Each folding arm of a spraying drone needs an inner end that joins its tube to a hinge and lock. One design serves all four arms, 120,000 a year. Datum: x outward along the tube's axis, z along the pivot, in mm.

- Pivot: 8 mm pin at x = 0, y = 20. The bracket's ears have inner faces at z = ±30, each with a spacer 20 across and 1.85 thick.
- Carbon tube 50 x 46 with an insulating outer ply, starting at x = 48. Cables and a hose leave its inner end. Its angle about x must be fixed.
- Flight stops: bracket faces at x = 39, y = -21, z = ±24. Play must be adjustable.
- Lock: a hexagonal link, 12 across flats and with a corner toward the tube, lies along y = -44. Two cams of radius 10, at z = ±6.25 to ±13, press toward the hinge from a centre at (58.1, -45.0). As the lever opens, they turn about a pin at (63, -44), and their centre moves toward the tube.
- The shut lever lies at y = -35.
- Load: 500 N along z at x = 767, with 29 N m toward folding on the rear arms, or 90 N m against the stops on the front arms.
- Chemical spray.

The lift makes 500 x 0.767 = 384 N m at the pivot. I carry it on two cheeks spread as far as the ears allow, with outer faces at z = ±28. Their middles are 48 mm apart, so each takes 8 kN. On the front arms the stops, 41 mm from the pivot across the arm, push back with 90 / 0.041 = 2200 N. That adds 1.1 kN to one cheek and takes 1.1 kN off the other. The worse one bears 9.1 kN, about 60 MPa beside the pivot bore.

At 120,000 a year this shape is die-cast in A380, drawn along the tube. Only the working faces and bores are machined.

A 72 mm sleeve holds the tube, bored to leave 0.08 mm all round for adhesive. A 4 mm pin hole at x = 80 fixes the tube's angle. The 8 mm collar is open in the middle for cables and hose.

Two M5 threads through the collar take set screws that bear on the stops. They take up the play until the lever closes hard.

The lock's link lies in a 12.5 mm fork. Each prong has a shallow saddle milled to the cam's radius, and the saddle's lip keeps the cam from rolling out. Paint protects the casting. In the machined bore, the tube's outer ply and the adhesive keep carbon off the bare aluminium. The tube's cut end has no such ply, and a bare collar touching it would corrode there in the spray. So I run the bore 0.2 mm into the collar, and its whole floor and the tube's end are coated with adhesive before the tube goes in. The pin at x = 80 holds the end off the floor while the adhesive sets.

CAD program (CadQuery, mm):

```python
"""Arm root."""

import math
import cadquery as cq

SIDES = (1, -1)
DRAFT = 1.5
TUBE_D = 50
TUBE_BORE = 46
ROOT_PIN_X = 80
SMALL_PIN_D = 4
PIVOT_OFFSET = 20
PIVOT_BORE = 8.03
CHEEK_IN = 19.7
CHEEK_OUT = 28
SPACER_D = 20
STOP_X = 40
COLLAR_X = 48
SLEEVE_X = 120
END_GAP = 0.2  # adhesive keeps the tube's cut end off the bare collar
STOP_SCREW = (-21, 24)
LINK_X = 28
LINK_Y = -44
LINK_LENGTH = 35
LINK_AF = 12
CAM_R = 10
CAM_THROW = 5
CAM_PAST = 12
FORK_W = 12.5
FORK_TIP = -50


def sin(angle):
    return math.sin(math.radians(angle))


def cos(angle):
    return math.cos(math.radians(angle))


def tan(angle):
    return math.tan(math.radians(angle))


def oblong(y0, y1, z0, z1):
    return [(y0, z0), (y1, z0), (y1, z1), (y0, z1)]


def corner(before, point, after, r):
    """Start, middle and end of the arc that rounds a corner."""
    if not r:
        return [point]
    a, b = (before - point).normalized(), (after - point).normalized()
    half = a.getAngle(b) / 2
    reach = r / math.tan(half)
    return [point + a * reach, point + (a + b).normalized() * (r / math.sin(half) - r), point + b * reach]


def trace(points, x):
    """Lines through (y, z) or (y, z, corner radius)."""
    v = [cq.Vector(x, p[0], p[1]) for p in points]
    turns = [corner(v[k - 1], v[k], v[(k + 1) % len(v)], (*p, 0)[2]) for k, p in enumerate(points)]
    edges = []
    for turn, following in zip(turns, turns[1:] + turns[:1]):
        if len(turn) == 3:
            edges.append(cq.Edge.makeThreePointArc(*turn))
        if (following[0] - turn[-1]).Length > 1e-6:
            edges.append(cq.Edge.makeLine(turn[-1], following[0]))
    return cq.Wire.assembleEdges(edges)


def inset(points, by):
    """An outline moved inward."""
    v = [cq.Vector(p[0], p[1], 0) for p in points]
    sense = math.copysign(1, sum(v[k - 1].cross(v[k]).z for k in range(len(v))))
    moved = []
    for k, p in enumerate(points):
        a, b = (v[k] - v[k - 1]).normalized(), (v[(k + 1) % len(v)] - v[k]).normalized()
        q = v[k] + cq.Vector(0, 0, sense).cross(a + b) * (by / (1 + a.dot(b)))
        r = (*p, 0)[2]
        moved.append((q.x, q.y, r and max(r - by * sense * math.copysign(1, a.cross(b).z), 0.3)))
    return moved


def prism(points, x0, x1, draft):
    """An outline drawn from x0 to x1, narrowing by its draft."""
    end = inset(points, abs(x1 - x0) * tan(draft))
    return cq.Workplane(obj=cq.Solid.makeLoft([trace(points, x0), trace(end, x1)], True))


def rod(d, x0, x1, draft):
    """A circle drawn from x0 to x1, narrowing by its draft."""
    length = abs(x1 - x0)
    cone = cq.Solid.makeCone(d / 2, d / 2 - length * tan(draft), length, cq.Vector(x0, 0, 0), cq.Vector(x1 - x0, 0, 0))
    return cq.Workplane(obj=cone)


CAM_AT = (-CAM_THROW * cos(CAM_PAST), -CAM_THROW * sin(CAM_PAST))
CAM_SEAT = (LINK_X + LINK_LENGTH + CAM_AT[0], LINK_Y + CAM_AT[1])


def arm_root_casting():
    """A sleeve along x, a collar with the lock's fork, and two cheeks that reach back to the pivot."""
    parting = (STOP_X + COLLAR_X) / 2
    floor = LINK_Y + LINK_AF / 2 / cos(30) + 0.1  # the shut link lies on it
    prong = [(-29, 15, 2), (FORK_TIP, 13.5, 2), (FORK_TIP, FORK_W / 2, 1), (floor, FORK_W / 2, 1)]
    collar = [(34, 29, 1), (-29, 29, 7), *prong]
    collar += [(y, -z, r) for y, z, r in reversed(collar)]
    cheek = (
        cq.Workplane("XY", origin=(0, 0, 15))
        .polyline([(STOP_X, -13), (STOP_X, 33), (-12, 32), (-12, 11.3)])
        .close()
        .extrude(20)
        .edges("|Z")
        .edges("<X")
        .fillet(11.8)
        .intersect(prism(oblong(-40, 50, CHEEK_IN, CHEEK_OUT + 0.75), STOP_X + 1, -14, 0.6))
    )
    root = prism(collar, parting, STOP_X, DRAFT).union(prism(collar, parting, COLLAR_X, DRAFT))
    for s in SIDES:  # stock for the cam's saddle
        stock = [(floor - 2, s * 14, 1), (FORK_TIP + 0.15, s * 13.3, 2), (FORK_TIP + 0.15, s * 6.45, 1), (floor - 2, s * 6.45, 1)]
        root = root.union(prism(stock, COLLAR_X, COLLAR_X + 1.4, DRAFT))
    root = root.union(rod(57.6, COLLAR_X, SLEEVE_X, 0.9))
    root = root.cut(rod(TUBE_D - 0.5, SLEEVE_X, COLLAR_X + 0.4, 0.9))
    root = root.cut(
        rod(TUBE_BORE + 0.4, COLLAR_X + 1, STOP_X - 1, DRAFT)
        .intersect(prism(oblong(-14, 30, -30, 30), COLLAR_X + 1, STOP_X - 1, DRAFT))
    )
    for s in SIDES:  # the collar is cored behind the cheeks
        core = [(14, s * 26.8, 0.6), (31.5, s * 26.8, 1), (31.5, s * 19, 1), (23.5, s * 19, 1)]
        root = root.cut(prism(core, COLLAR_X, parting + 0.2, 5))
    return root.union(cheek).union(cheek.mirror("XY"))


r = TUBE_D / 2 + 0.08
tube_seat = (
    cq.Workplane("XY")
    .polyline([(COLLAR_X - END_GAP, 0), (COLLAR_X - END_GAP, r), (SLEEVE_X - 0.5, r), (SLEEVE_X, r + 0.5), (SLEEVE_X, 0)])
    .close()
    .revolve(360, (0, 0, 0), (1, 0, 0))
)
spacer_face = cq.Workplane("XY", origin=(0, PIVOT_OFFSET, CHEEK_OUT)).circle((SPACER_D + 1) / 2).extrude(7)
# the saddle's lip keeps the cam from rolling out
saddle = (
    cq.Workplane("XY")
    .center(CAM_SEAT[0], CAM_SEAT[1] + (CAM_THROW + 1) / 2)
    .slot2D(2 * CAM_R + CAM_THROW + 1, 2 * CAM_R, 90)
    .extrude(16, both=True)
)
pivot_hole = cq.Workplane("XY", origin=(0, PIVOT_OFFSET, 0)).circle(PIVOT_BORE / 2).extrude(CHEEK_OUT + 2, both=True)
# The stop screws set the lock: they take up the play of its pins until the lever closes hard.
stop_screw_holes = (
    cq.Workplane("YZ", origin=(STOP_X - 0.5, 0, 0))
    .pushPoints([(STOP_SCREW[0], s * STOP_SCREW[1]) for s in SIDES])
    .circle(5 / 2)
    .extrude(COLLAR_X - STOP_X + 2.5)
)
root_pin_hole = cq.Workplane("XZ", origin=(ROOT_PIN_X, 29, 0)).circle((SMALL_PIN_D - 0.03) / 2).extrude(6.5)

result = (
    arm_root_casting()
    .cut(tube_seat)
    .cut(spacer_face)
    .cut(spacer_face.mirror("XY"))
    .cut(saddle)
    .cut(pivot_hole)
    .cut(stop_screw_holes)
    .cut(root_pin_hole)
)
```
